Inside a potted pulse transformer, a wound ferrite ring needs a pinned platform. Sizes in mm from the centre of the transformer's footprint on the circuit board, z up.
- Four 0.8 pins, 7.5 long, stand 3 into the board at (±3.81, -7.62) and (±6.35, 7.62).
- The wound ring, 15.8 across, 6.2 bore, axis upright, stands on top with its underside at z 5.8.
- Its wire ends come down at x ±0.7: one pair at y -7.2, one at y 7.7. They are wrapped on the pins, dip-soldered, and must end up under resin whose surface is at z 0.8.
- The cup round it is 17.9 square inside; four rib ends at z 5.3 bear on the platform at x ±6.35, y ±8 to ±9.
- Resin is poured from the pin side and must reach all round the ring, bore included.
- 20,000 a year, two to a product.

The platform holds pins through a solder dip and must let resin past, so it is PBT with 30 % glass, injection moulded round the pins.

The plate is 17.7 square, 0.1 clear of the cup a side, and 1 thick with its top at z 5.3, where the ribs bear. Round lugs, 2.2 across, reach down to z 2.8. Each pin is held over 1.7 mm and leaves 2 mm between lug and resin surface for the wrapped wire.

Four notches, 3.6 wide and 2.4 deep, open at the edges. Wire ends drop through the front and rear ones without threading; the side ones pass resin and air. A 6 mm hole feeds the ring's bore. A cross 0.5 high lifts the ring to z 5.8, so resin also gets underneath it.

The lugs and the cross lie along the pull and the notches go straight through, so the mould needs no slides.

The model, in CadQuery:

```python
"""Pulse header. Plate with four pin lugs. Leads and resin pass its notches and its hole; a low cross lets the resin under the ring."""

import cadquery as cq

PIN_DRAFT = 0.5
PIN_D = 0.8
PIN_L = 7.5
PIN_OUT = 3
RIB_T = 1.1
LUG_Z = 2.8
LUG_W = 2.2
PULSE_PITCHES = (7.62, 12.7, 15.24)
RING_OD = 14
HEADER_W, HEADER_Z, HEADER_HOLE, HEADER_NOTCH, STAND_H = 17.7, (4.3, 5.3), 6, (3.6, 2.4), 0.5


def row(x, y, pitch, count):
    return [(x + (k - (count - 1) / 2) * pitch, y) for k in range(count)]


def keyed(front, rear, rows):
    """Four pins in two rows of unlike pitch, which fit the board one way only."""
    return row(0, -rows / 2, front, 2) + row(0, rows / 2, rear, 2)


PULSE_PINS = keyed(*PULSE_PITCHES)

width = HEADER_W

header = (
    cq.Workplane("XY", origin=(0, 0, HEADER_Z[0]))
    .rect(width, width)
    .extrude(HEADER_Z[1] - HEADER_Z[0])
    .edges("|Z")
    .fillet(1)
)

lugs = (
    cq.Workplane("XY", origin=(0, 0, HEADER_Z[0]))
    .pushPoints(PULSE_PINS)
    .circle(LUG_W / 2)
    .extrude(LUG_Z - HEADER_Z[0], taper=PIN_DRAFT)
)
header = header.union(lugs)

for size in ((RING_OD, RIB_T), (RIB_T, RING_OD)):
    rib = cq.Workplane("XY", origin=(0, 0, HEADER_Z[1])).box(*size, 2 * STAND_H)
    header = header.union(rib)

notches = (
    cq.Workplane("XY")
    .polarArray(HEADER_W / 2, 0, 360, 4)
    .rect(2 * HEADER_NOTCH[1], HEADER_NOTCH[0])
    .extrude(2 * HEADER_Z[1])
)
hole = cq.Workplane("XY").circle(HEADER_HOLE / 2).extrude(2 * HEADER_Z[1])
pins = (
    cq.Workplane("XY", origin=(0, 0, LUG_Z))
    .pushPoints(PULSE_PINS)
    .circle(PIN_D / 2)
    .extrude(PIN_L - PIN_OUT - LUG_Z)
)

result = header.cut(notches).cut(hole).cut(pins)
```
